Motor-side half of a three-stage reducer on a cart's axle. Measure from the joint with the other half and from the axle's centre.

Four shafts stand in line at 0, 113, 189 and 245 mm; the line rises 18° from the axle. Their bearings begin 50 mm from the joint: 100 x 125 x 13, 30 x 62 x 16 and two of 20 x 47 x 14. Gears fill the space before them, to a radius of 90 mm round the axle and 44 mm round the shaft at 189 mm.

Seals are 100 x 120 x 12 at the axle and 20 x 35 x 7 at the last shaft. There the motor's housing seats 84 mm from the joint, with a 60 mm spigot and four M10 screws on a 90 mm circle.

Nothing may reach 110 mm below the axle. Output torque peaks at 1,120 N m, both ways. Oil must wet every bearing, and be checked and changed in place. 120 a year.

Bearing seats, bosses and an oil-tight wall in one piece call for a casting. Grey iron in sand suits 120 a year.

The outline tapers from a 103 mm radius round the axle to 66 mm at the motor. With 9 mm walls the largest gear clears the inside by 4 mm at the joint and, because of the draft, by nearly 3 mm at its inner end, and the case stays within the 110 mm. Bosses rise to 84 mm round the axle and under the motor; a lower spine backs the two middle bearings. The walls have 1.5° of draft.

Ten M8 threads in lugs round the rim hold the halves together, and two 8 mm dowels align them. The bearing seats and dowel holes are machined from the joint side in one set-up, so the shafts stay parallel.

The sight glass is 69 mm above the axle. The last shaft is 76 mm up, so its bearings dip 17 mm into the oil. The drain is straight below the axle, and the filler on the upper flank.

CAD program (build123d, mm):

```python
"""Inner case. The joint lies on z = 0 with the axle's centre at the origin; x runs along the line of shafts, which rises by CASE_LEAN on the cart."""

import math
from build123d import *

LAND_D = 100
SNUG = 0.01
LEAD_IN = 1
END_PLAY = 0.3  # so that the two case halves pinch no bearing
AXLE_SEAL = (LAND_D, 120, 12)
CASE_THREAD = 22
DRAFT, CAST_R = 1.5, 4
CASE_LEAN = 18
CENTRES = (113, 76, 56)  # axle to third shaft, to second shaft, to input shaft
SHAFT_X = [sum(CENTRES[:n]) for n in range(4)]
CASE_R, NOSE_R, CASE_WALL, CASE_ROOM, CASE_H, CASE_FACE = 103, 66, 9, 50, 60, 84
LUG_R = 11
LUG_OUT = 2
LUG_ANGLES = (76, 142)
LUG_FLANK = (0.35, 0.67, 0.98)
AXLE_BOSS_R, PAD_BOSS_R, SPINE_W, SPINE_H, CASE_LIP = 74, 56, 76, 76, 112
CASE_BEARINGS = ((LAND_D, 125, 13), (30, 62, 16), (20, 47, 14), (20, 47, 14))  # 61820, NJ206, 6204, 6204
SEAT_FITS = (0, SNUG, 0, 0)
CASE_SEATS = [outside - fit for (_, outside, _), fit in zip(CASE_BEARINGS, SEAT_FITS)]
INPUT_SEAL, INPUT_LIP, PILOT_D, PILOT_L, PAD_BOLTS = (20, 35, 7), 30, 60, 3, 90
PLUG_R, PLUG_BOSS, PLUG_D, PLUG_PITCH, DOWEL_D, DOWEL_L = 82, 14, 12, 1.5, 8, 24
DOWEL_DEEP = DOWEL_L / 2 + 3
DRAIN_ANGLE, GLASS_ANGLE, GLASS_D, FILLER_D, FILLER_FLANK = -90 - CASE_LEAN, 105, 16, 20, 0.5  # at the glass's middle the oil reaches the input shaft: every gear, bearing and seal dips
PITCH = {3: 0.5, 4: 0.7, 5: 0.8, 6: 1, 8: 1.25, 10: 1.5, 12: 1.75, 16: 2, 20: 2.5}
UP, DOWN = (Align.CENTER, Align.CENTER, Align.MIN), (Align.CENTER, Align.CENTER, Align.MAX)


def polar(r, angle, x=0):
    return x + r * math.cos(math.radians(angle)), r * math.sin(math.radians(angle))


def facing(at, way):
    """A frame whose z looks along way, parallel to the joint, and whose y points away from the joint."""
    return Location(Plane(at, x_dir=Vector(0, 0, 1).cross(Vector(way)), z_dir=way))


PAD_HOLES = [polar(PAD_BOLTS / 2, 45 + 90 * n) for n in range(4)]
FLANK = math.degrees(math.acos((CASE_R - NOSE_R) / SHAFT_X[3]))
CASE_HOLES = [polar(CASE_R + LUG_OUT, s * a) for s in (1, -1) for a in LUG_ANGLES] + [polar(CASE_R + f * (NOSE_R - CASE_R) + LUG_OUT, s * FLANK, f * SHAFT_X[3]) for s in (1, -1) for f in LUG_FLANK]
TAIL_DOWEL, NOSE_DOWEL = (-CASE_R - LUG_OUT, 0), (SHAFT_X[3] + NOSE_R + LUG_OUT, 0)
CASE_DOWELS = [TAIL_DOWEL, NOSE_DOWEL]
DRAIN_HOLE, GLASS_HOLE = polar(PLUG_R, DRAIN_ANGLE), polar(PLUG_R, GLASS_ANGLE)
FILLER = facing((*polar(CASE_R + FILLER_FLANK * (NOSE_R - CASE_R), FLANK, FILLER_FLANK * SHAFT_X[3]), CASE_H / 2), (*polar(1, FLANK), 0))  # on the case's upper flank


def section(*corners):
    """Half the section of a round piece, from (diameter, z) corners."""
    with BuildSketch(Plane.XZ) as half:
        Polygon(*[(d / 2, z) for d, z in corners], align=None)
    return half.sketch


def rims(builder, *circles):
    """The circular edges with these (diameter, z)."""
    return [e for e in builder.edges().filter_by(GeomType.CIRCLE) if any(abs(2 * e.radius - d) < 0.005 and abs(e.arc_center.Z - z) < 0.005 for d, z in circles)]


def belt(r1, r2, apart):
    """Two circles, at the origin and on +x, and what lies between them."""
    angle = math.degrees(math.acos((r1 - r2) / apart))
    with BuildSketch() as outline:
        with BuildLine():
            tail = ThreePointArc(polar(r1, angle), (-r1, 0), polar(r1, -angle))
            nose = ThreePointArc(polar(r2, -angle, apart), (apart + r2, 0), polar(r2, angle, apart))
            Line(tail @ 1, nose @ 0)
            Line(nose @ 1, tail @ 0)
        make_face()
    return outline.sketch


def drilled(d, depth, point=140):
    """A blind hole under z = 0, with the drill's point."""
    with BuildPart() as hole:
        revolve(section((0, 0), (d, 0), (d, -depth), (0, -depth - d / 2 / math.tan(math.radians(point / 2)))), Axis.Z)
    return hole.part


def tapped(d, depth):
    """A blind thread under z = 0, drilled three pitches deeper."""
    with BuildPart() as hole:
        add(drilled(round(d - PITCH[d], 1), depth + 3 * PITCH[d]))
        Cylinder(d / 2, depth, align=DOWN)
    return hole.part


def case_blank(horns, stock=0):
    """Either half of the case as cast, its joint face on z = 0; horns are the angles of its oil plugs, and stock lies on the joint and on the outer faces."""
    spread = stock * math.tan(math.radians(DRAFT))
    with BuildPart() as case:
        with BuildSketch(Plane.XY.offset(-stock)) as outline:
            add(belt(CASE_R + spread, NOSE_R + spread, SHAFT_X[3]))
            with Locations(*CASE_HOLES, *CASE_DOWELS):
                Circle(LUG_R + spread)
            fillet([v for v in outline.vertices() if any(abs(math.dist((v.X, v.Y), lug) - LUG_R - spread) < 0.01 for lug in CASE_HOLES + CASE_DOWELS)
                    and belt(CASE_R + spread + 0.01, NOSE_R + spread + 0.01, SHAFT_X[3]).face().is_inside((v.X, v.Y, 0))], CAST_R)
        extrude(amount=CASE_H + stock, taper=DRAFT)
        with BuildSketch(Plane.XY.offset(CASE_H)) as bosses:  # round the axle, with a horn for each oil plug, and the pad
            Circle(AXLE_BOSS_R)
            if horns:
                with Locations(*[Rot(0, 0, angle) * Pos(PLUG_R / 2, 0) for angle in horns]):
                    SlotCenterToCenter(PLUG_R, 2 * PLUG_BOSS)
                fillet([v for v in bosses.vertices() if abs(math.hypot(v.X, v.Y) - AXLE_BOSS_R) < 0.01 and v.X < 0], CAST_R)
            with Locations((SHAFT_X[3], 0)):
                Circle(PAD_BOSS_R)
        extrude(amount=CASE_FACE + stock - CASE_H, taper=DRAFT)
        with BuildSketch(Plane.XY.offset(CASE_H)):  # the spine over the two middle bearings
            Rectangle(SHAFT_X[3], SPINE_W, align=(Align.MIN, Align.CENTER))
        extrude(amount=SPINE_H - CASE_H, taper=DRAFT)
        fillet(case.faces().filter_by(Plane.XY).filter_by_position(Axis.Z, CASE_H - 1, CASE_H + 1)[0].inner_wires().edges(), CAST_R - 1)
        with BuildSketch(Plane.XY.offset(-stock)):
            add(belt(CASE_R - CASE_WALL + spread, NOSE_R - CASE_WALL + spread, SHAFT_X[3]))
        extrude(amount=CASE_ROOM + stock, taper=DRAFT, mode=Mode.SUBTRACT)
        fillet(case.faces().filter_by(Plane.XY).filter_by_position(Axis.Z, CASE_ROOM - 1, CASE_ROOM + 1).edges(), CAST_R - 1)
    return case.part


def case_half(*horns):
    """What both halves have: bearing seats, the axle's seal seat, the dowel hole at the nose and the pad, which takes the motor's housing on this half and the torque arm on the other."""
    with BuildPart() as case:
        add(case_blank(horns))
        with Locations((0, 0, CASE_ROOM)):
            Cylinder(CASE_LIP / 2, CASE_FACE, align=UP, mode=Mode.SUBTRACT)
        with Locations((0, 0, CASE_FACE)):
            Cylinder(AXLE_SEAL[1] / 2, AXLE_SEAL[2], align=DOWN, mode=Mode.SUBTRACT)
        for x, (_, outside, width), seat in zip(SHAFT_X, CASE_BEARINGS, CASE_SEATS):
            with Locations((x, 0, CASE_ROOM)):
                Cylinder(seat / 2, width + END_PLAY / 2, align=UP, mode=Mode.SUBTRACT)
                if x:  # clears the inner ring
                    Cylinder(outside / 2 - 4, width + 2, align=UP, mode=Mode.SUBTRACT)
        chamfer(rims(case, *[(seat, CASE_ROOM) for seat in CASE_SEATS], (AXLE_SEAL[1], CASE_FACE)), LEAD_IN)
        with Locations(Pos(*NOSE_DOWEL) * Rot(180, 0, 0)):
            add(drilled(DOWEL_D, DOWEL_DEEP), mode=Mode.SUBTRACT)
        with Locations(*[(SHAFT_X[3] + x, y, CASE_FACE) for x, y in PAD_HOLES]):
            add(tapped(10, 20), mode=Mode.SUBTRACT)
    return case.part


with BuildPart() as case:
    add(case_half(DRAIN_ANGLE, GLASS_ANGLE))
    with Locations(Pos(*TAIL_DOWEL) * Rot(180, 0, 0)):
        add(drilled(DOWEL_D, DOWEL_DEEP), mode=Mode.SUBTRACT)
    for d, (x, y) in ((PLUG_D, DRAIN_HOLE), (GLASS_D, GLASS_HOLE)):
        with Locations((x, y, CASE_FACE)):
            Cylinder(d / 2, 14, align=DOWN, mode=Mode.SUBTRACT)
            Cylinder((d - PLUG_PITCH) / 2, CASE_FACE - CASE_ROOM + 2, align=DOWN, mode=Mode.SUBTRACT)
    with Locations(FILLER):
        Cylinder(FILLER_D / 2, 2 * CASE_WALL, align=DOWN, mode=Mode.SUBTRACT)
    with Locations(*CASE_HOLES):
        Cylinder(8 / 2, CASE_THREAD, align=UP, mode=Mode.SUBTRACT)
        Cylinder(6.8 / 2, CASE_H, align=UP, mode=Mode.SUBTRACT)
    with Locations((SHAFT_X[3], 0, CASE_FACE)):
        Cylinder(PILOT_D / 2, PILOT_L + 1, align=DOWN, mode=Mode.SUBTRACT)
        Cylinder(INPUT_SEAL[1] / 2, PILOT_L + 1 + INPUT_SEAL[2], align=DOWN, mode=Mode.SUBTRACT)
        Cylinder(INPUT_LIP / 2, CASE_FACE - CASE_ROOM, align=DOWN, mode=Mode.SUBTRACT)

result = case.part
```
